We need an insulating lining between a motor's winding and its iron. Take the middle of the iron stack, on the shaft axis, as datum. The stack reaches 25.2 mm to each side and has a plain bore of 37 mm, made of many thin rings whose edges may be sharp.

The winding is pushed in afterwards and potted in resin to 36.3 mm across, so there is 0.35 mm of radial room. It runs on past both ends of the iron, and the wire must not find a bare edge there. The supply is 48 V and the winding may reach 120 °C. The lining doesn't move in service, and the resin fixes it for good. Yearly need: 800.

A film does this in the least room. PET, 0.1 mm thick, insulates 48 V with ease, and 120 °C is about as hot as it should run.

It is a plain rectangle, cut flat and rolled warm, so it needs no tube of an exact diameter. The ends overlap by 30°, about 9.6 mm round the bore, which leaves no open seam for a wire to reach through. At the lap the two layers take 0.2 mm of the 0.35 mm available.

The film is 56 mm long against 50.4 mm of iron. It therefore stands out 2.8 mm at each end and covers the edges where the winding leaves the bore.

The part in CadQuery (millimetres):

```python
"""Liner. Rolled in two half turns; the second is tighter, and runs on inside the first."""

import math

import cadquery as cq

LAM_ID = 37
LINER_T, LINER_L, LINER_LAP, LINER_PLAY = 0.1, 56, 30, 0.02  # its ends overlap by 30 degrees
LINER_OUTER_R = LAM_ID / 2 - LINER_PLAY - 1.5 * LINER_T
LINER_INNER_R = LINER_OUTER_R - LINER_T / 2 - LINER_PLAY


def second(radius, angle):
    """A point on the second turn, whose centre is shifted to meet the first."""
    a = math.radians(angle)
    return (
        LINER_INNER_R - LINER_OUTER_R + radius * math.cos(a),
        -LINER_T / 2 + radius * math.sin(a),
    )


middle = 180 + (180 + LINER_LAP) / 2

liner = (
    cq.Workplane("XY")
    .workplane(offset=-LINER_L / 2)
    # outside
    .moveTo(LINER_OUTER_R + LINER_T, LINER_T / 2)
    .threePointArc((0, LINER_OUTER_R + 1.5 * LINER_T), (-LINER_OUTER_R - LINER_T, LINER_T / 2))
    .lineTo(-LINER_OUTER_R - LINER_T, -LINER_T / 2)
    .threePointArc(
        second(LINER_INNER_R + LINER_T, middle), second(LINER_INNER_R + LINER_T, LINER_LAP)
    )
    # back along the inside
    .lineTo(*second(LINER_INNER_R, LINER_LAP))
    .threePointArc(second(LINER_INNER_R, middle), (-LINER_OUTER_R, -LINER_T / 2))
    .lineTo(-LINER_OUTER_R, LINER_T / 2)
    .threePointArc((0, LINER_OUTER_R + LINER_T / 2), (LINER_OUTER_R, LINER_T / 2))
    .close()
    .extrude(LINER_L)
)

result = liner
```
